- Stops a toy robot's arm from being pulled out of its body while the arm still swings.
- Datum: the end of the arm's peg, inside the body, on the peg's axis.
- Peg: 9 mm across, in a 9.2 mm bore. Its end has a recess 5.1 mm across and 0.8 deep, and below that a 1.85 mm pilot hole for a 2.3 mm screw, 8 mm long, with a 4.4 mm head. The peg is solid for 6.9 mm below the recess.
- The body's inner face round the bore lies 0.1 mm short of the peg's end at the middle, and slopes toward it by 1° to front and rear. Body and arm are ABS.
- Load: 90 N outward, along the axis or at the hand, 20 mm in front of it. The pull at the hand tilts the arm until the disc's front bears on the body's inside and the arm's collar, behind the axis, on its outside. The collar has 0.1 mm of play; the bore is too loose to help.
- Swing: about 50 degrees, by hand, dry.
- 200,000 a year, two in each toy.

A disc screwed to the peg's end does the job, provided it overlaps the bore evenly. It is 10.8 mm across, so it laps the 9.2 mm bore by 0.8 mm all round. The bearing ring has 25 mm², and 90 N spread evenly would press on it with 3.6 MPa. A pull at the hand is far worse. Disc and collar each bear about 5 mm from the axis, so the disc's front takes 90 × 25 / 10 = 225 N. On a third of the ring that is 27 MPa, against some 40 for ABS: it may leave a mark, but it holds.

The same pull pries at the screw. The disc tips on the far edge of the peg's end, 4.2 mm from the axis inside its chamfer, and the screw carries 225 × 9.2 / 4.2 = 490 N. An 8 mm screw has about 3.5 mm of full thread in the peg, which strips at some 580 N, with 23 MPa for ABS in shear. That is too little to spare. The screw must be 10 mm long before this is made: 5.5 mm of full thread holds some 910 N.

The screw alone would let the disc shift by 0.1 mm a side in its 2.5 mm hole, which the lap can bear. A 5 mm spigot, 0.7 mm high, fits the peg's recess with 0.05 mm a side and halves that. It is shorter than the recess, so the disc seats on the peg's end and keeps the 0.1 mm of play at the middle. At the disc's front and rear edges the body's slope leaves less than 0.01 mm of it, and the arm turns thanks to the collar's play.

The disc is 2.6 mm thick, with the screw's head sunk 0.7 mm. I mould it in acetal because it rubs on the body without grease each time the arm is posed.

The model, in CadQuery:

```python
"""Shoulder flange. Keeps the arm in; its spigot centres it on the peg."""

import cadquery as cq

LEAD_IN = 0.3
CLEAR_D = 2.5
TUBE_BORE = 4.9
FLANGE_D, FLANGE_T, FLANGE_SINK, SPIGOT_D = 10.8, 2.6, 0.7, 5

flange = (
    cq.Workplane("XY")
    .circle(FLANGE_D / 2)
    .extrude(-FLANGE_T)
    .faces(">Z")
    .workplane()
    .circle(SPIGOT_D / 2)
    .extrude(FLANGE_SINK)
    .faces(">Z")
    .edges()
    .chamfer(LEAD_IN)
    .faces("<Z")
    .workplane()
    .cboreHole(CLEAR_D, TUBE_BORE, FLANGE_SINK)
)

result = flange
```
